An LED in a stage light's head gives off about 80 W and needs a heat sink with a fan behind it. The sink is also the structural block at the rear of the head. Origin: centre of the face that the LED sits on; z points forward, y towards the side plates.

The LED's 22 x 36 mm copper board is held by M3 screws at y ±10.5. Side plates lie against y ±44, with M3 screws at x ±21, z -12. The rear covers seat on x ±38, with M3 screws at y ±41, z -20. A steel weight is screwed on from behind with M3 at y ±41, x 0; it frames the fan and closes the sink's rear beside it. The fan is 60 x 60 x 15 mm, gives 42 m³/h in free air and has holes on a 50 mm square; its air must leave towards +x and -x, where the covers have slots.

Sink and fan together have 40 mm behind the LED. The room may be at 35 °C. Keep the sink below about 70 °C. 3,000 a year.

Air enters from behind and leaves at both x ends, so the fins run along x and the section is constant. That suits an extrusion: 6063-T6, sawn to 76 mm, then drilled and tapped.

The fan takes 15 of the 40 mm, so the sink is 24 mm deep: a 6 mm base and 18 mm fins. Between the fan's screws the fins are 0.9 mm thick at 2.625 mm pitch, further out 1 mm at 3.5 mm. Of the 25 gaps, the outer three on each side are closed by the fan's frame and the weight, and the next, at y ±25, is all but filled by the fan's screws; these eight get hardly any air. The other 17 give 17 x 2 x 18 x 76 mm = 0.0465 m² of wall. Staying below 70 °C needs 35 K / 80 W = 0.44 K/W. At about 70 W/m²K the wall alone comes to 1 / (70 x 0.0465) = 0.31 K/W, and the air's own warming, at half the fan's free flow, adds about 0.08. I expect about 0.39 with the fan, to be tested: 35 + 80 x 0.39 = 66 °C.

With 1 mm fins at 3.5 mm pitch there too, the sink would miss its limit by about 12 K. Only 13 gaps would lie in the fan's stream, 0.036 m², and wider gaps cool less well, at about 55 W/m²K: 1 / (55 x 0.036) + 0.08 = 0.59 K/W or 82 °C. The fine gaps are ten times as deep as wide, so settle them with the extruder first.

The fan's screws run between the fins into the base. The other gaps are 1.7 or 2.5 mm, too narrow for M3, so the gap at y ±25 is 3.5 mm. The holes for the LED's screws, at four fine pitches from the centre, also come out in gaps, where they nick the roots of the fins on both sides.

Solid walls 6.75 mm thick at both sides take the threads for plates, covers and weight.

CAD program (FreeCAD, mm):

```python
"""Heat sink."""

import FreeCAD as App
import Part
from FreeCAD import Vector

HEAD_FAN = (60, 15, 50, 4.3)
REAR_SCREW = (38, 41, -37)
SIDE_Y = 44
SINK_Z, SINK_BASE, SINK_H, FIN, FIN_PITCH, SINK_SCREW, SINK_THREAD = -17, 6, 24, 1, 3.5, (21, -29), 7.8
WEIGHT_SCREWS = [(0, -41), (0, 41)]
FINE_FIN, FINE_PITCH = 0.9, 2.625  # between the fan's screws
LED_SCREW_Y = 4 * FINE_PITCH


def corners(x, y):
    return [(-x, -y), (x, -y), (x, y), (-x, y)]


def both_sides(half):
    return [(-a, *rest) for a, *rest in half[::-1] if a] + half


def finned_block():
    """Seventeen fine gaps in the middle, a wider one for each pair of the fan's screws, and three beyond these."""
    gaps = [(k * FINE_PITCH, FINE_PITCH - FINE_FIN) for k in range(9)] + [(HEAD_FAN[2] / 2, FIN_PITCH)]
    gaps += [(HEAD_FAN[2] / 2 + FIN / 2 + k * FIN_PITCH, FIN_PITCH - FIN) for k in (1, 2, 3)]
    block = Part.makeBox(2 * REAR_SCREW[0], 2 * SIDE_Y, SINK_H, Vector(-REAR_SCREW[0], -SIDE_Y, -SINK_H))
    for y, width in both_sides(gaps):
        gap = Part.makeBox(
            2 * REAR_SCREW[0], width, SINK_H, Vector(-REAR_SCREW[0], y - width / 2, -SINK_BASE - SINK_H)
        )
        long_edges = [e for e in gap.Edges if e.BoundBox.XLength > REAR_SCREW[0]]
        gap = gap.makeFillet(0.8, long_edges)  # under half a fine gap
        block = block.cut(gap)
    return block


SINK_HOLES = [((x, y, 0), (0, 0, -1)) for x, y in [*corners(HEAD_FAN[2] / 2, HEAD_FAN[2] / 2), (0, -LED_SCREW_Y), (0, LED_SCREW_Y)]]
SINK_HOLES += [((x, y, SINK_SCREW[1] - SINK_Z), (0, -y / SIDE_Y, 0)) for x, y in corners(SINK_SCREW[0], SIDE_Y)]
SINK_HOLES += [((x, y, REAR_SCREW[2] - SINK_Z), (-x / REAR_SCREW[0], 0, 0)) for x, y in corners(*REAR_SCREW[:2])]
SINK_HOLES += [((x, y, -SINK_H), (0, 0, 1)) for x, y in WEIGHT_SCREWS]

sink = finned_block()
for mouth, way in SINK_HOLES:
    sink = sink.cut(Part.makeCylinder(1.5, SINK_THREAD, Vector(*mouth), Vector(*way)))

result = sink.removeSplitter()
Part.show(result)
```
